The hidden backbone of a wheelchair's right armrest: it joins pad, strut and a screen on a post. Datum: the post's centre on the pad's middle line; "back" is towards the backrest (mm).
- Post foot: from 11 ahead to 12 back, 16 wide, on top. Its M5 threads lie 5 ahead and 6 back, 2 inboard. The screen's cable comes down a groove 3.5 deep in the foot's outboard flank and has to pass the rail.
- Strut, below: M6 screws 86 and 121 back, 7 inboard.
- Pad: M4 screws 47 and 248 back, on the middle line. It is 62 wide and ends 280 back.
- A stop button at the same height, centred 19 back, reaches from the outer flank to 7 outboard of the middle line. Its nut is 22 over corners.
- Screen pull: 164 N back and 115 N up, acting 55 ahead, 16 outboard and 126 above the rail's mid-thickness.
- Armrest load: 400 N down, 128 back.
- Dry. 60 a year.

The post stands ahead of the stop button and the strut behind it, so the rail has to get past the button at its own height. It does so with a tongue. The main bar, 230 x 46 mm, starts behind the button's nut. From it a tongue 24.5 mm wide runs forward on the inboard side, 2.5 mm clear of the button, and ends under the post's front edge.

The screen's pull sets the thickness. At the post's rear screw it makes 115 x 61 + 164 x 126 = 27.7 N m. With the 5.5 mm hole taken out, 19 mm of width remain. At 8 mm thick that gives 27,700 / (19 x 8² / 6) = 137 MPa, about half of what 6061-T6 bears. The tongue's root sees about 119 MPa. The pull acts 24 mm outboard of the tongue's middle, so it also bends the root sideways with 164 x 24 = 3.9 N m, which adds 3,900 / (8 x 24.5² / 6) = 5 MPa, and twists it with 115 x 24 = 2.8 N m, about 7 MPa of shear. Both are small beside the rest. The armrest's own load goes almost straight down into the strut.

It is a flat piece with through holes only, so it is milled from 8 mm plate in one set-up. The inner corner at the tongue's root has a 4 mm radius.

The model, in build123d:

```python
"""Screen rail. X points back, Y inboard and Z down; the origin lies on the pad's middle line, 293 behind the post's centre, at mid-thickness."""

import math
from build123d import *

STRUT_IN = 15
STRUT_W = 24
PAD_MID = 34
RAIL_T = 8
RAIL_W = 46
RAIL_FRONT = -258
RAIL_REAR = -28
RAIL_SCREWS = (-207, -172)
PAD_SCREWS = (-246, -45)
STICK_X = -293
STALK_HALF = 8
STALK_FOOT, STALK_SCREWS, STALK_GROOVE, TONGUE_IN = (-11, 12), [(-5, 2), (6, 2)], 3.5, 20  # the stalk is the screen's post, which stands on the tongue; the tongue's outer edge leaves its cable groove open
CLEAR = {3: 3.4, 4: 4.5, 5: 5.5, 6: 6.6, 8: 9}  # ISO 273 medium
CUT = Mode.SUBTRACT


def sin(a):
    return math.sin(math.radians(a))


def tan(a):
    return math.tan(math.radians(a))


def outline(*corners):
    """A face through corners (x, y) or (x, y, radius)."""
    points, arcs = [Vector(c[0], c[1]) for c in corners], []
    for k, (c, p) in enumerate(zip(corners, points)):
        a, b = (points[k - 1] - p).normalized(), (points[(k + 1) % len(points)] - p).normalized()
        r, half = (c[2] if len(c) > 2 else 0), a.get_angle(b) / 2
        arcs.append((p + a * (r / tan(half)), p + (a + b).normalized() * (r / sin(half) - r), p + b * (r / tan(half))) if r else (p, None, p))
    edges = []
    for (start, mid, end), following in zip(arcs, arcs[1:] + arcs[:1]):
        edges += [Edge.make_three_point_arc(start, mid, end)] if mid is not None else []
        edges += [Edge.make_line(end, following[0])] if (following[0] - end).length > 1e-6 else []
    return upward(Face(Wire(edges)))


def upward(face):
    return face if face.normal_at().Z > 0 else -face


def disc(r, at=(0, 0)):
    return Face(Wire.make_circle(r, Plane((at[0], at[1], 0))))


def pad(sketch, a, b, plane=Plane.XY, mode=Mode.ADD):
    extrude([f.moved(plane.offset(a).location) for f in sketch.faces()], amount=b - a, dir=plane.z_dir, mode=mode)


def holes(points, d, a, b, plane=Plane.XY):
    """Holes of diameter d from a to b along the plane's normal."""
    extrude([disc(d / 2, p).moved(plane.offset(a).location) for p in points], amount=b - a, dir=plane.z_dir, mode=CUT)


RAIL_HOLES = [(x, PAD_MID - STRUT_IN - STRUT_W / 2) for x in RAIL_SCREWS]
STALK_BOLTS = [(STICK_X + x, y) for x, y in STALK_SCREWS]


def rail(sketch, bolts=()):
    with BuildPart() as bar:
        pad(sketch, -RAIL_T / 2, RAIL_T / 2)
        holes(RAIL_HOLES, CLEAR[6], -RAIL_T, RAIL_T)
        holes([(x, 0) for x in PAD_SCREWS], CLEAR[4], -RAIL_T, RAIL_T)
        for bolt in bolts:
            holes([bolt], CLEAR[5], -RAIL_T, RAIL_T)
    return bar.part


half, tip, edge = RAIL_W / 2, STICK_X + STALK_FOOT[0], STALK_GROOVE - STALK_HALF

result = rail(outline((RAIL_FRONT, -half, 5), (RAIL_REAR, -half, 5), (RAIL_REAR, half, 5), (RAIL_FRONT + 12, half), (RAIL_FRONT + 2, TONGUE_IN), (tip, TONGUE_IN, 3), (tip, edge, 1), (RAIL_FRONT, edge, 4)), STALK_BOLTS)
```
